- Purpose: give a plastic crank gear a strong thread for the screw that carries a connecting rod.
- Datum: the gear's inner face.
- Gear: acetal, 5 mm thick, with a 5.97 mm reamed hole 22 mm from its centre.
- From the outer face outward: a washer 9 mm across and 1 mm thick, a rod-end ball 6 mm wide, and the head of an M3 x 12 screw.
- Inside, a frame passes 2.1 mm from the gear.
- Load at the ball's centre: about 26 N, turning round 800 times a minute.
- The screw must stay tight.
- 500 a year.

A thread cut straight into acetal would creep and loosen, so the screw needs steel. The bush is turned from C45 bar, tapped M3 right through and blackened.

It has a 6 mm body, pressed into the 5.97 mm hole from inside, and a flange 9 mm across and 0.6 mm thick that leaves 1.5 mm to the frame. The screw pulls the flange against the gear, so it cannot be drawn through.

The body is 4.8 mm long, 0.2 mm less than the gear's thickness. That way the washer lands on the gear and not on the bush, and the screw clamps the gear between washer and flange. A longer bush would take the clamping force itself and leave the gear free to work. The clamped acetal creeps too, and eases the screw's pull in time, so the screw goes in with medium thread locker to keep it from turning.

The load acts 4 mm outside the gear. The body's end is chamfered by 0.5 mm, so 4.3 mm of it bears in the hole. The direct and tilting pressure on the acetal is about 11 N/mm², which it can bear. After ball, washer and the 0.2 mm gap, 4.8 mm of the screw is in the thread.

CAD program (CadQuery, mm):

```python
"""Pin bush. Shorter than the gear is thick, so that the rod end's screw clamps the gear"""

import cadquery as cq

CRANK_T = 5
PIN_BUSH_D = 6
PIN_BUSH_L = CRANK_T - 0.2
PIN_FLANGE = (9, 0.6)
PIN_BUSH_M = 3

bush = (
    cq.Workplane("XY")
    .circle(PIN_FLANGE[0] / 2)
    .extrude(-PIN_FLANGE[1])
    .union(cq.Workplane("XY").circle(PIN_BUSH_D / 2).extrude(PIN_BUSH_L))
    .faces(">Z")
    .edges()
    .chamfer(0.5)
    .faces(">Z")
    .workplane()
    .hole(PIN_BUSH_M)
)

result = bush
```
